This is the main beam of a lifting arm that swings from 40 degrees below level to 30 above.

- Datum: the axis of the rear pivot; x runs along the arm.
- Cross hubs of 66 mm diameter pass horizontally through the beam at x = 0 and x = 1,000, and are welded on both sides.
- A cross boss of 36 mm passes through at x = 140, welded likewise.
- Two lugs for a lifting cylinder are welded underneath near x = 712.
- An upright plate, which doesn't tilt with the arm, stands 68 mm beyond the front pivot. The beam and a 3 mm closing disc on its end must clear it.
- A parallel link runs beside the beam, 110 mm from its axis, and carries up to 20 kN. The beam takes the moment of that offset.
- Bending at x = 140: 1.2 kN m vertically when parked. Sideways up to 2.95 kN m: 2.2 from the link, and 0.75 from the jet's recoil in work or from the stop on the cross boss when parked.
- In work also a pull of up to 30 kN along the beam or, with the load turned aside, a twist of up to 1.5 kN m.
- Spray; the inside is to be closed.
- 20 a year.

The beam is bent both ways and twisted, so I choose a round tube: 101.6 x 4 mm in S355, a stock size. It leaves over 17 mm of height above and below each hub's hole, so the hubs can be welded all round.

The boss's hole decides the strength. Sideways it removes the walls that work hardest: about 16 cm³ remain, so 2.95 kN m give some 184 MPa. The pull adds 30 kN / 930 mm² = 32 MPa, which makes 216 of the 355 at which S355 yields. Parked, 1.2 kN m give about 43 at the tube's top and bottom, but only 15 at the hole's edge, so even with the full pull that edge stays at 231. The twist puts 25 MPa of shear into the full tube.

The tube runs 40 mm past each pivot, which leaves 7 mm of wall beyond the hub's hole and an edge for the closing disc. With the arm right down, the disc's corner still passes the upright plate by 3 mm.

It is sawn to 1,080 mm. The cross holes are cut with a hole saw in a jig, 0.3 mm over the hubs for easy fitting, and the welded arm is painted.

The part in CadQuery (millimetres):

```python
"""Arm tube."""

import cadquery as cq

WELD_PLAY = 0.3
STOP_BOSS_D = 36
STOP_EYE = 140
ARM_L = 1000
ARM_D = 101.6
ARM_WALL = 4
ARM_OVER = 40
HUB_D = 66

thickness = ARM_L + 2 * ARM_OVER

tube = (
    cq.Workplane("YZ", origin=(-ARM_OVER, 0, 0))
    .circle(ARM_D / 2)
    .circle(ARM_D / 2 - ARM_WALL)
    .extrude(thickness)
)

hub_holes = (
    cq.Workplane("XZ")
    .pushPoints([(0, 0), (ARM_L, 0)])
    .circle((HUB_D + WELD_PLAY) / 2)
    .extrude(ARM_D, both=True)
)

stop_hole = (
    cq.Workplane("XZ")
    .center(STOP_EYE, 0)
    .circle((STOP_BOSS_D + WELD_PLAY) / 2)
    .extrude(ARM_D, both=True)
)

result = tube.cut(hub_holes).cut(stop_hole)
```
